During recording, this belt wheel turns a capstan at 60 rpm through a wrap spring, and during playback it must let the capstan run ahead. Heights count from the lower face of the two 5 x 11 x 5 mm ball bearings that carry it on the capstan: a 3 mm film belt arrives at 7.6 mm from a 7 mm pinion turning eight times as fast; the spring (9.9 mm inside, 5.4 mm long) is centred at 14.1 mm, where a mating 10 mm drum begins; and a 6.8 mm sleeve comes down the middle on to the inner rings. A flywheel's rim ends at 3.6 mm, and walls stand on a 59 mm circle. Peak torque is 21 mN m; two a year.

Eight times 7 mm makes the rim 56 mm, which leaves 1.5 mm to the walls. I turn the wheel from stainless 303, with rim and bearing seat in one chucking, because any runout between them would appear as flutter on the tape.

The rim is 6 mm wide, twice the belt, and starts 1 mm above the flywheel. It is crowned: 2 mm of full diameter in the middle, falling by 0.2 mm in radius to each edge, so the film centres itself without flanges.

The seat is 11.02 mm across and 10 mm deep for both bearings, which are bonded in. Above it the bore narrows to 8 mm, which retains the outer rings and clears the 6.8 mm sleeve. A 10 mm drum at the top ends 0.1 mm short of its mate, and half the spring sits on it. Six 11 mm holes take weight out of the web.

CAD program (CadQuery, mm):

```python
"""Slow pulley. The bearings' lower face, from which the brief counts its heights, lies at z = -29.6."""

import cadquery as cq

BEARINGS = {"683": (3, 4.3, 7, 3), "684": (4, 5.6, 9, 4), "685": (5, 6.9, 11, 5), "688": (8, 10.6, 16, 5),
            "6016": (80, 94, 125, 22)}  # bore, inner ring, outside, width
SEATS = {size: round(ring[2] + 0.02, 2) for size, ring in BEARINGS.items()}
WHEEL_D = 56
SECOND_BELT_Z = -22
CLUTCH_D = 10
DUPLEX_Z = -29.6
CLUTCH_Z = -15.5


def crown(d, low, top, belt_z):
    """The corners of a rim that falls away on both sides of its belt's middle, and so keeps the belt there."""
    return [(d - 0.4, low), (d, belt_z - 1), (d, belt_z + 1), (d - 0.4, top)]


top, low, seat = SECOND_BELT_Z + 3, SECOND_BELT_Z - 3, SEATS["685"]
half_section = [(seat, DUPLEX_Z), (16, DUPLEX_Z), (16, low), *crown(WHEEL_D, low, top, SECOND_BELT_Z), (16, top), (16, top + 0.5),
                (CLUTCH_D, top + 0.5), (CLUTCH_D, CLUTCH_Z - 0.1), (8, CLUTCH_Z - 0.1), (8, DUPLEX_Z + 10), (seat, DUPLEX_Z + 10)]  # diameter, z

pulley = (
    cq.Workplane("XZ")
    .polyline([(d / 2, z) for d, z in half_section])
    .close()
    .revolve(360, (0, 0, 0), (0, 1, 0))
    .faces("<Z")
    .edges()
    .chamfer(0.3)
)
pulley = (
    pulley.copyWorkplane(cq.Workplane("XY", origin=(0, 0, top)))
    .polarArray(17, 0, 360, 6)
    .hole(11, top - low)
)

result = pulley
```
